A spraying drone's 16 litre tank is filled through a threaded neck that is made apart from it. Datum: the tank's outer face at the opening; heights are square to it.

- Tank: rotation-moulded HDPE, wall 3 mm, with a 64 mm round hole in a flat patch that is tilted 15° from level.
- The joint is permanent and must stay tight against crop chemicals.
- Cap: M70 x 4 inside, 88 mm across. Its skirt reaches 20 mm below its sealing face, and its thread stops 6 mm short of that face.
- The cap presses a flat gasket, 58 mm inside and 70.8 outside, onto the neck's rim and squeezes it to 1.7 mm.
- Only 300 are needed a year.

HDPE hardly takes glue but welds well to itself, so the neck is HDPE too and is spin welded. Being round, it is turned and threaded from tube; 300 a year don't call for a mould.

- **Flange:** 80 mm across and 2.5 mm thick. It gives the weld an 8 mm wide ring round the hole.
- **Spigot:** 63.8 mm across and 3 mm long. It centres the neck in the 64 mm hole and ends level with the inside of the wall.
- **Height:** 26 mm. The cap's skirt then stops 7.7 mm over the tank, 5.2 mm clear of the flange, with 13 mm of thread engaged, a little over three turns.
- **Bore:** 58 mm, which leaves 3.4 mm of wall under the thread and a rim just as wide for the gasket.

The part in build123d (millimetres):

```python
"""Filler neck."""

from build123d import *

EDGE = 0.5  # lead-in chamfers
FILLER_D = 70
FILLER_PITCH = 4
FILLER_H = 26
FILLER_BORE = 58
NECK_FLANGE = (5, 2.5)
NECK_SPIGOT = 3


def neck_profile(d, pitch, height, bore):
    """A spin-weld fitting as (z, diameter), from its rim round to its bore; the flange lies on z = 0."""
    root, flange, thick, spigot = d - 1.3 * pitch, d + 2 * NECK_FLANGE[0], NECK_FLANGE[1], bore + 2 * NECK_SPIGOT - 0.2
    return [
        (height, root), (height - 0.65 * pitch, d), (thick + 1.5 * pitch, d), (thick + 1.5 * pitch, root), (thick, root), (thick, flange),
        (0, flange), (0, spigot), (EDGE - NECK_SPIGOT, spigot), (-NECK_SPIGOT, spigot - 2 * EDGE), (-NECK_SPIGOT, bore), (height, bore)]


FILLER_NECK = neck_profile(FILLER_D, FILLER_PITCH, FILLER_H, FILLER_BORE)
profile = FILLER_NECK

with BuildPart() as part:
    with BuildSketch(Plane.XZ):
        Polygon(*[(d / 2, z) for z, d in profile], align=None)
    revolve(axis=Axis.Z)

result = part.part
```
